The cap hides the screw in the middle of a robot mower's drive wheel. Owners take it off to change the wheel, so it must go on and off by hand or with a simple tool, many times.

Datum: the flat seat on the wheel cover, positive outward; mm.

- Hole in the cover: 51 across at its inner end, which is a square edge at −7.9. It opens outward by 1°. The flat seat round it is 60 across.
- Inside, a screw head 10.5 across reaches up to −2.6, and the wheel's web lies at −11.5.
- The cap is the widest point of the machine and may stand out by no more than 6.
- It gets brushed by hedges and knocked in the parcel, and must stay on.
- Sun, mud, frost.
- 120,000 a year.

Snapping on and off again and again decides the material. Polypropylene bends many times without cracking, and it is cheap. It must be an impact copolymer with a UV stabiliser, as the plain grade turns brittle in frost and sun.

The cap is a disc 56 mm across with a top 2.1 mm thick, and it stands out 5 mm. Its edge slopes, so a branch slides over it. Under it a ring is slit into eight fingers by slots 5 mm wide. Unslit, the ring would have to shrink as a whole to pass the hole.

Each finger is about 1.2 mm thick and carries a barb that hooks 0.4 mm behind the hole's inner edge. A finger is bowed like the ring it is cut from, so its corners lie 1.3 mm from the neutral line. Bending by that much over 8.5 mm strains the root by 3 x 1.3 x 0.4 / 8.5² = 2.2%, which PP still takes. Where the barb's catch meets the hole's edge it has 0.3 mm of play, so the cap always clicks home.

The cap must come off as well as go on, so the catch face slopes at 45°, a drop of 0.5 mm over its 0.5 mm. A drop of only 0.2 mm would leave it 22° from square. With a friction of 0.3, the pull on a finger would then be (0.3 + 2.5) / (1 - 0.3 x 2.5) = 11 times the force that bends it, and with 0.4 it would lock. At 45° the pull is 1.3 / 0.7 = 1.9 times. A finger takes about 3 x 1200 x 3.8 x 0.4 / 8.5³ = 8.9 N to bend, so all eight still hold against a straight pull of over 130 N, and a tool at the rim frees them a few at a time.

The underside of the rim has a notch 10 mm wide, 1.5 mm high and 2 mm deep for a screwdriver. Without it a thin blade would have to be worked under the rim. With 0.3 mm of play that means a knife, which can slip. Two jaws in the mould form the barbs, and one of them also forms the notch, whose sides lean by 5° so that steel can shut on steel there.

The model, in CadQuery:

```python
"""Wheel cap. z runs outward from the wheel's inner face, so the seat on the wheel cover, the brief's datum, lies at z = 44.5."""

import math
import cadquery as cq


def slope(degrees):
    return math.tan(math.radians(degrees))


CAP_SEAT, CAP_HOLE, CAP_CATCH, CAP_PLAY = 44.5, 51, 36.6, 0.2

finger, barb = CAP_HOLE / 2 - 0.1, CAP_CATCH - CAP_PLAY

# the barb's catch slopes at 45 degrees, so that it lets go when the cap is pried off
cap = (
    cq.Workplane("XZ")
    .polyline([
        (0, 49.5), (25, 49.5), (27.95, 45.4), (28, CAP_SEAT), (finger, CAP_SEAT), (finger, barb),
        (finger + 0.5, barb - 0.5), (finger - 0.3, barb - 2.4), (finger - 1.1, barb - 2.4),
        (finger - 1.3, 46), (finger - 2.6, 47.4), (0, 47.4),
    ])
    .close()
    .revolve(360, (0, 0, 0), (0, 1, 0))
    .faces(">Z").edges().fillet(1)
)

# drafted slots part the fingers; they are 5 wide at their root
slot_depth = CAP_SEAT - 0.1 - 33
slot_width = 5 + 2 * slot_depth * slope(0.7)
slots = (
    cq.Workplane("XY", origin=(0, 0, 33))
    .polarArray(finger - 0.5, 0, 360, 8)
    .rect(slot_width, slot_width)
    .extrude(slot_depth, taper=0.7)
)
cap = cap.cut(slots)

# a notch under the rim for a screwdriver; it widens outward, the way the mould's jaw leaves it
notch = (
    cq.Workplane("XY", origin=(0, 0, CAP_SEAT))
    .polyline([(-4.9, 26), (4.9, 26), (5.1, 30), (-5.1, 30)])
    .close()
    .extrude(1.5, taper=5)
)
cap = cap.cut(notch)

result = cap
```
